Needed: the hollow shaft that turns a camera head with its tilt drive, together up to 3 kg. Heights count from the servo's output face, on which it stands.

1. Servo: three M3 threads on a 24 mm circle, tightened from above.
2. Two bearings of 30 mm bore, at 0 to 7 and 16 to 23 mm, slid on by hand. The servo holds the shaft endwise, so nothing may press on the bearings' ends.
3. A fixed lip with a 38 mm opening, from 23 to 25 mm. A rubber V-ring for a 45 mm shaft runs on top of it and takes 7 mm.
4. The head's base: a 45 mm bore from 32 to 44 mm, with two M4 screws at 38 mm, front and rear. Above, it is open to 31 mm diameter.
5. Cables in a sleeve of 18 mm outside diameter pass through the middle.
6. Jolts: 90 N sideways, 135 mm up. Rain. 20 a year.

Cables, screws and bearings all compete for a 30 mm circle. With the 18 mm bore and 3.4 mm holes on the 24 mm circle, 1.3 mm of wall remains inside and outside each hole. That is thin but enough: the jolt gives 12 N m, or about 6 MPa.

The bearing seat is 29.98 mm, so both rings slide on and are set with retaining compound. A 33 mm shoulder starts at 23.5 mm, which keeps it 0.5 mm off the upper ring and clear of the lip.

Above it the head widens to 44.96 mm. It carries the V-ring and fits the base. A 31 mm recess sinks the screw heads and leaves 7 mm of wall for the M4 threads.

I turn it from 6061, with seat and head in one chucking, because any error between them would make the camera wobble.

The part in build123d (millimetres):

```python
"""Pan spindle. It slides through both inner rings by hand, down to the servo's output."""

from math import cos, radians, sin, tan
from build123d import *

UP = (0, 0, 1)
BEHIND = (0, 1, 0)
CLEAR = {3: 3.4, 4: 4.5, 5: 5.5, 6: 6.6, 8: 9, 10: 11}
PAN_BEARING = (30, 42, 7)
BAND_Z = 988
BAND_TOP = 1010
SERVO_PILOT = 2
LIP = 2
SPINDLE_PCD = 24
SPINDLE_BORE = 18
END_PLAY = 0.5  # the servo's own bearing holds the spindle endwise; the shoulder stands this far off the upper bearing's ring
PAN_SPIGOT = 5
PAN_SERVO_Z = BAND_Z - PAN_SPIGOT
SPINDLE_Z = PAN_SERVO_Z + SERVO_PILOT
SPINDLE_HEAD = 45
SPINDLE_TOP = 1029
SPINDLE_RECESS = 31
RECESS_Z = 1014
SPINDLE_SHOULDER = 33
TURRET_SCREW_Z = 1023


def polar(r, angle):
    return r * cos(radians(angle)), r * sin(radians(angle))


def circle_of(d, count, first=0):
    return [polar(d / 2, first + k * 360 / count) for k in range(count)]


def at(x, y, z, way=UP, across=None):
    """A place whose own z points along way, and its own x along across."""
    return Plane((x, y, z), x_dir=across, z_dir=way).location


SPINDLE_SCREWS = circle_of(SPINDLE_PCD, 3)


def outline(corners):
    """A face through corners (x, y), or (x, y, radius); a negative radius is a chamfer."""
    spots, edges, ends = [Vector(*c[:2]) for c in corners], [], []
    for corner, before, here, after in zip(corners, spots[-1:] + spots, spots, spots[1:] + spots):
        r, a, b = corner[2] if len(corner) > 2 else 0, (before - here).normalized(), (after - here).normalized()
        half = radians(a.get_angle(b)) / 2
        back = r / tan(half) if r > 0 else -r
        ends.append((here + a * back, here + b * back))
        if r > 0:
            edges.append(Edge.make_three_point_arc(ends[-1][0], here + (a + b).normalized() * (r / sin(half) - r), ends[-1][1]))
        elif r < 0:
            edges.append(Edge.make_line(*ends[-1]))
    edges += [Edge.make_line(p[1], q[0]) for p, q in zip(ends, ends[1:] + ends) if (p[1] - q[0]).length > 1e-6]
    return Face(Wire(edges))


def turned(profile, place=Pos(), mode=Mode.ADD):
    """Revolves corners (radius, z) about the z of place."""
    revolve(place * Plane.XZ.location * outline(profile), Axis.Z.located(place), mode=mode)


def rod(place, d, z0, z1, mode=Mode.ADD):
    with Locations(place * Pos(0, 0, (z0 + z1) / 2)):
        Cylinder(d / 2, abs(z1 - z0), mode=mode)


def bore(place, d, z0, z1):
    rod(place, d, z0, z1, Mode.SUBTRACT)


seat, head, shoulder = PAN_BEARING[0] / 2 - 0.01, SPINDLE_HEAD / 2 - 0.02, BAND_TOP - LIP + END_PLAY
stations = [(SPINDLE_BORE / 2, SPINDLE_Z), (seat, SPINDLE_Z, -0.4), (seat, shoulder), (SPINDLE_SHOULDER / 2, shoulder), (SPINDLE_SHOULDER / 2, BAND_TOP + 0.5), (head, BAND_TOP + 0.5),
            (head, SPINDLE_TOP, -0.8), (SPINDLE_RECESS / 2, SPINDLE_TOP), (SPINDLE_RECESS / 2, RECESS_Z), (SPINDLE_BORE / 2, RECESS_Z)]
with BuildPart() as part:
    turned([(r, z - SPINDLE_Z, *more) for r, z, *more in stations])
    for x, y in SPINDLE_SCREWS:
        bore(Pos(x, y, 0), CLEAR[3], 0, RECESS_Z - SPINDLE_Z)
    bore(at(0, 0, TURRET_SCREW_Z - SPINDLE_Z, BEHIND), 4, -SPINDLE_HEAD / 2, SPINDLE_HEAD / 2)

result = part.part
```
